To lift crumbs, a floor robot's fan must move about 1.7 l/s against 300 Pa, with 1.5 mN m at 7,500 rpm, turning anticlockwise as seen from the inlet above. Heights count from the motor's mounting face, on its axis: the 2 mm shaft, whose knurl adds 0.15 to its diameter, ends at 8, the housing's floor lies at 1.5, and two screw heads, 4 across at 8.5 from the axis, reach 3.1. The housing leaves a radius of 33, and a separate top ring, which turns with this part, must sit at 11.6 and be centred inside a bore of 57.5 diameter. Fine dust passes the filter. 200,000 are wanted yearly.

Pressure comes from the speed of the blade tips. At a radius of 28.5 mm they run at 785 x 0.0285 = 22.4 m/s. The air flows outward between them at 1.4 m/s, and as they lean back about 53° from the radius there, it turns 1.9 m/s slower than they do. So 1.2 x 22.4 x 20.5 = 550 Pa is the ideal rise, 1.8 times what is asked. That leaves room for slip and losses, and the disc's radius of 30 mm leaves 3 mm to the housing.

The part is moulded in PP, which is light and welds well to a top ring of the same plastic. Eleven blades curve backward by 42°, which limits the torque when the flow is free. They are 6.6 mm high and taper upward from 1.2 mm, so they draw straight out of the mould. Their tips, at a radius of 28.5 mm on top, centre the ring.

The disc's underside lies at 3.8 mm, 0.7 mm over the screw heads, and domes up toward the middle. The hub reaches down inside the dome and grips about 5 mm of the shaft, in a bore 0.04 mm under size and so 0.19 mm under the knurl, which bites into the PP.

The part in OpenSCAD (millimetres):

```openscad
/* Impeller. */

$fn = 192;

DRAFT = 1;
GRIP = 0.04;
LEAD_IN = 0.3;
FAN_Z = 26.5;
IMPELLER_Z = 30.3;
IMPELLER_R = 30;
IMPELLER_T = 1.2;
EYE_R = 16.6;
BLADES = 11;
BLADE_H = 6.6;
BLADE_SWEEP = 42;
FAN_SHAFT_L = 8;
MOTOR_SHAFT_D = 2;

eps = 0.01;
root = 0.5;  // depth of the blades' roots in the disc

foot = -1.2;
nose = FAN_Z + FAN_SHAFT_L - IMPELLER_Z + 0.5;
top = IMPELLER_T + BLADE_H;

function polar(radius, angle) = radius * [cos(angle), sin(angle)];

// The centre of the circle through three points.
function arc_centre(a, b, c) =
    let (u = b - a, v = c - a, uu = u * u, vv = v * v)
    a + [v[1] * uu - u[1] * vv, u[0] * vv - v[0] * uu] / (2 * cross(u, v));

// A bore along z with a lead-in at its lower end.
module bore(d, low, high) {
    r = d / 2;
    rotate_extrude()
        polygon([
            [0, low - eps], [r + LEAD_IN + eps, low - eps],
            [r, low + LEAD_IN], [r, high + eps], [0, high + eps]
        ]);
}

// A round-ended rib along an arc, width wide at height start and narrowing upward.
module curved_rib(inner, outer, sweep, width, start, end, angle) {
    a = polar(inner, 0);
    b = polar((inner + outer) / 2, -0.56 * sweep);
    c = polar(outer, -sweep);
    centre = arc_centre(a, b, c);
    radius = norm(a - centre);
    from = atan2(c[1] - centre[1], c[0] - centre[0]);
    turn = atan2(a[1] - centre[1], a[0] - centre[0]) - from;

    low = start - root;
    w_low = width / 2 + root * tan(angle);
    w_high = width / 2 - (end - start) * tan(angle);

    translate([centre[0], centre[1], low])
        rotate([0, 0, from]) {
            rotate_extrude(angle = turn)
                polygon([
                    [radius - w_low, 0], [radius + w_low, 0],
                    [radius + w_high, end - low], [radius - w_high, end - low]
                ]);
            for (t = [0, turn])
                rotate([0, 0, t])
                    translate([radius, 0, 0])
                        cylinder(h = end - low, r1 = w_low, r2 = w_high, $fn = 48);
        }
}

// Backward-curved blades on a disc whose underside is z = 0.
module impeller() {
    difference() {
        rotate_extrude()
            polygon([
                [0, foot], [2.3, foot], [2.4, nose - 2], [3.6, nose - 2],
                [9.6, 0], [IMPELLER_R, 0], [IMPELLER_R, IMPELLER_T],
                [10, IMPELLER_T], [2.4, nose], [0, nose]
            ]);
        bore(MOTOR_SHAFT_D - GRIP, foot, nose);
    }
    for (k = [0 : BLADES - 1])
        rotate([0, 0, k * 360 / BLADES])
            curved_rib(EYE_R - 1.5, IMPELLER_R - 1.9, BLADE_SWEEP, 1.2,
                       IMPELLER_T, top, 1.5 * DRAFT);
}

impeller();
```
